Two 150 W servo motors of 0.78 kg lie across a robot's forearm, one facing left and one right, and each needs a mounting that lets it shift 3 mm along the arm to tension its belt, 1,000 mountings a year. Measured from the motor's axis, the forearm has a window reaching 27.5 mm to either side across the arm, and beyond it a machined floor out to 41 mm, 50 mm long with its corners cut off at 45°, with M4 threads at ±33 mm. The 40 mm square motor flange lies level with that floor, with a 30 mm pilot 2 mm high and four holes for M4 on a 46 mm circle, while the pulley starts 6.5 mm above the floor and the belt pulls with up to 55 N.

Both motors offer the same faces, so a plate that is symmetric both ways fits left and right. It bridges the window and rests on the floor at its two ends, where the only threads are.

I cut it by laser from 4 mm S235, 45 × 79 mm, with corners that follow the pocket. Along the arm it has 2.5 mm of room at each end, more than the 1.5 mm it shifts either way. Its top stays 2.5 mm below the pulley.

The motor's four M4 screws go into threads in the plate, so no nut has to be held inside the forearm. Two slots, 4.5 mm wide with 3 mm of travel, clamp the plate. Two M4 at about 5 kN each hold 2 × 5,000 × 0.15 = 1,500 N by friction against a 55 N pull. The 30.3 mm centre hole clears the pilot. The plate is zinc-plated.

The part in build123d (millimetres):

```python
"""Wrist motor plate."""

import math
from collections import namedtuple
from build123d import *

FRONT, REAR, LEFT, RIGHT, UP, DOWN = (Vector(v) for v in ((1, 0, 0), (-1, 0, 0), (0, 1, 0), (0, -1, 0), (0, 0, 1), (0, 0, -1)))
LEAD_IN = 0.5
PILOT_PLAY = 0.04
DOWEL_TRAVEL = 0.5  # either way, in the slot of a dowel that only clocks its piece
PITCH = {3: 0.5, 4: 0.7, 5: 0.8, 6: 1, 8: 1.25, 10: 1.5, 12: 1.75}
CLEAR = {3: 3.4, 4: 4.5, 5: 5.5, 6: 6.6, 8: 9, 10: 11}
COUNTERSINK = 2.24  # times the thread, for ISO 10642
Bolts = namedtuple("Bolts", "circle count thread")
Motor = namedtuple("Motor", "watts frame flange stator brake encoder pilot bolts shaft shoulder reach keys grams")
SMALL_MOTOR = Motor(150, 40, 5, 62, 28, (30, 18), 30, Bolts(46, 4, 4), 8, 6.5, 25, (), 780)
MOTORS = {
    "J1": Motor(1000, 80, 7, 105, 0, (60, 24), 70, Bolts(90, 4, 5), 19, 8.5, 70, (23, 58.5), 2900),
    "J2": Motor(750, 80, 7, 76, 34, (60, 24), 70, Bolts(90, 4, 5), 19, 5, 30, (18.5,), 2900),
    "J3": Motor(400, 60, 6, 72, 31, (46, 22), 50, Bolts(70, 4, 4), 14, 8, 30, (18.5,), 1600),
    "J4": SMALL_MOTOR._replace(stator=58, brake=0, shoulder=3, reach=46, grams=560),
    "J5": SMALL_MOTOR,
    "J6": SMALL_MOTOR,
}
MOTOR_PLATE = {"J1": 5, "J2": 5, "J3": 4, "J4": 4, "J5": 4, "J6": 4}
CLAMPS = {"J1": (5, [(x, y) for x in (-22, 22) for y in (-56, 56)]), "J2": (5, [(32, -52), (32, 52), (-52, 0)]),
          "J3": (4, [(40, -32), (40, 32), (-37, 0)]), "J5": (4, [(0, -33), (0, 33)]), "J6": (4, [(0, -33), (0, 33)])}
MOTOR_PLAN = {"J1": [(42, 41), (31, 46), (31, 64), (-31, 64), (-42, 41)], "J2": [(44.5, 50), (38.5, 58.5), (-20, 58.5), (-43.5, 41), (-59.5, 9)],
              "J3": [(48.5, 39), (-19, 39), (-31.5, 31), (-44, 7)], "J5": [(22.5, 25), (8, 39.5), (-8, 39.5), (-22.5, 25)]}
TENSION = 3  # travel in the plates' slots
SIDE_CLIPS = {"left": (8, 57), "right": (8, -57)}  # screws of the two harness clips on the J1 motor plate
BRIDGE_SCREWS, BRIDGE_DOWELS = [(x, y) for x in (-16, 16) for y in (-44.5, 44.5)], [(0, -44.5), (0, 44.5)]
HEAT_BLOCK, HEAT_SCREWS, PAD = (40, 13, 60), [(-12, 0), (12, 0)], 1
HEAT_Y = -MOTORS["J2"].frame / 2 - PAD - HEAT_BLOCK[1] / 2


def turned(profile, at=(0, 0, 0), way=UP):
    """A body of revolution from (radius, height) corners."""
    with BuildPart() as body:
        with BuildSketch(Plane.XZ):
            add(outline(profile))
        revolve(axis=Axis.Z)
    return Plane(at, z_dir=way) * body.part


def outline(corners, radius=0):
    """A polygon with rounded corners."""
    area = sum(a[0] * b[1] - a[1] * b[0] for a, b in zip(corners, [*corners[1:], corners[0]]))
    face = Face(Wire.make_polygon(corners if area > 0 else corners[::-1]))
    return face.fillet_2d(radius, face.vertices()) if radius else face


def stadium(between, wide):
    with BuildSketch() as slot:
        SlotCenterToCenter(between, wide)
    return slot.face()


def both_sides(half):
    """The corners of a shape that is symmetric about its first axis."""
    return [*half, *((a, -b) for a, b in half[::-1] if b)]


def prism(plane, face, start, end, taper=0):
    with BuildPart() as body:
        extrude(plane.offset(start) * face, amount=end - start, taper=taper)
    return body.part


def bolts(plane, pattern, z=0):
    """The places of a bolt circle, half a pitch off the plane's x axis."""
    turns = [2 * math.pi * (k + 0.5) / pattern.count for k in range(pattern.count)]
    return on(plane, [(pattern.circle / 2 * math.cos(t), pattern.circle / 2 * math.sin(t)) for t in turns], z)


def on(plane, spots, z=0):
    return [plane.from_local_coords((x, y, z)) for x, y, *_ in spots]


QUARTERS = [(1, 1), (-1, 1), (-1, -1), (1, -1)]
Cut = namedtuple("Cut", "name kind way spots size depth")


def cut_bodies(cut):
    """What a cut takes away."""
    r, deep = cut.size / 2, cut.depth
    if cut.kind in ("face", "pocket"):  # size: the cutter, which rounds the corners
        plane = Plane(cut.spots[0], z_dir=cut.way)
        return [prism(plane, outline([tuple(plane.to_local_coords(p))[:2] for p in cut.spots], r), 0, deep)]
    if cut.kind == "slot":
        a, b = map(Vector, cut.spots)
        return [prism(Plane((a + b) / 2, b - a, cut.way), stadium((b - a).length, cut.size), 0, deep)]
    if cut.kind == "countersink":  # size: the screw
        hole, head = CLEAR[cut.size] / 2, COUNTERSINK * r
        profile = [(0, 2), (head, 2), (head, 0), (hole, hole - head), (hole, -deep), (0, -deep)]
    elif cut.kind == "tap":
        core, end = round(cut.size - PITCH[cut.size] + 0.01, 1) / 2, deep + 2 * PITCH[cut.size]
        profile = [(0, 2), (r, 2), (r, -deep), (core, -deep), (core, -end), (0, -end - 0.36 * core)]
    else:
        profile = {"drill": [(0, 2), (r, 2), (r, -deep), (0, -deep - 0.36 * r)],
                   "ream": [(0, 2), (r, 2), (r, -deep), (r - 0.1, -deep), (r - 0.1, -deep - 0.5), (0, -deep - 0.5 - 0.36 * (r - 0.1))],
                   **dict.fromkeys(("recess", "line bore", "inner face"), [(0, 0), (r, 0), (r, deep), (0, deep)]),
                   "back face": [(0, 0), (r, 0), (r, -deep), (0, -deep)],
                   "seat": [(0, 0), (r, 0), (r, deep - LEAD_IN), (r + LEAD_IN + 0.1, deep + 0.1), (0, deep + 0.1)]}[cut.kind]
    body = turned(profile)
    return [Plane(p, z_dir=cut.way) * body for p in cut.spots]


def dowel_cuts(face, reach, d, deep):
    """The seats of two dowels on a face's x axis: a reamed hole locates the piece, and a slot in line with it clocks it."""
    end = d / 2 + DOWEL_TRAVEL
    return [Cut("dowel hole", "ream", face.z_dir, on(face, [(-reach, 0)]), d, deep),
            Cut("dowel slot", "pocket", face.z_dir, on(face, [(reach + x * end, y * d / 2) for x, y in QUARTERS], -deep), d / 2 + 1, deep)]


Plate = namedtuple("Plate", "blank thick taps sinks cuts", defaults=[(), (), ()])


def plate_cuts(plate):
    return [Cut(name, kind, UP, on(Plane.XY, spots, plate.thick), thread, plate.thick + 2)
            for name, kind, holes in (("tapped holes", "tap", plate.taps), ("countersunk holes", "countersink", plate.sinks)) for thread, spots in holes]


def circle_spots(pattern):
    return [(p.X, p.Y) for p in bolts(Plane.XY, pattern)]


def motor_plate(joint):
    """The motor's pilot in the middle, and slots in which the plate slides to tension the belt."""
    motor, (thread, clamps) = MOTORS[joint], CLAMPS[joint]
    with BuildSketch() as blank:
        add(outline(both_sides(MOTOR_PLAN[joint]), 4))
        Circle(motor.pilot / 2 + (-1 if joint == "J1" else 0.15), mode=Mode.SUBTRACT)
        with Locations(*clamps):
            SlotCenterToCenter(TENSION, CLEAR[thread], mode=Mode.SUBTRACT)
        if joint == "J2":
            with Locations((0, HEAT_Y)), Locations(*HEAT_SCREWS):
                Circle(CLEAR[4] / 2, mode=Mode.SUBTRACT)
    thick, taps = MOTOR_PLATE[joint], [(motor.bolts.thread, circle_spots(motor.bolts))]
    if joint == "J1":  # bored and dowelled, which centres the brake on the shaft
        return Plate(blank.face(), thick, [*taps, (4, [*BRIDGE_SCREWS, *SIDE_CLIPS.values()])],
                     cuts=[Cut("pilot of the motor", "seat", UP, [(0, 0, -0.5)], motor.pilot + PILOT_PLAY, thick + 0.5),
                           *dowel_cuts(Plane((0, 0, thick), LEFT, UP), BRIDGE_DOWELS[1][1], 4, thick + 0.5)])
    return Plate(blank.face(), thick, taps)


plate = motor_plate("J5")

with BuildPart() as piece:
    extrude(plate.blank, amount=plate.thick, dir=UP)
    for cut in (*plate.cuts, *plate_cuts(plate)):
        add(cut_bodies(cut), mode=Mode.SUBTRACT)

result = piece.part
```
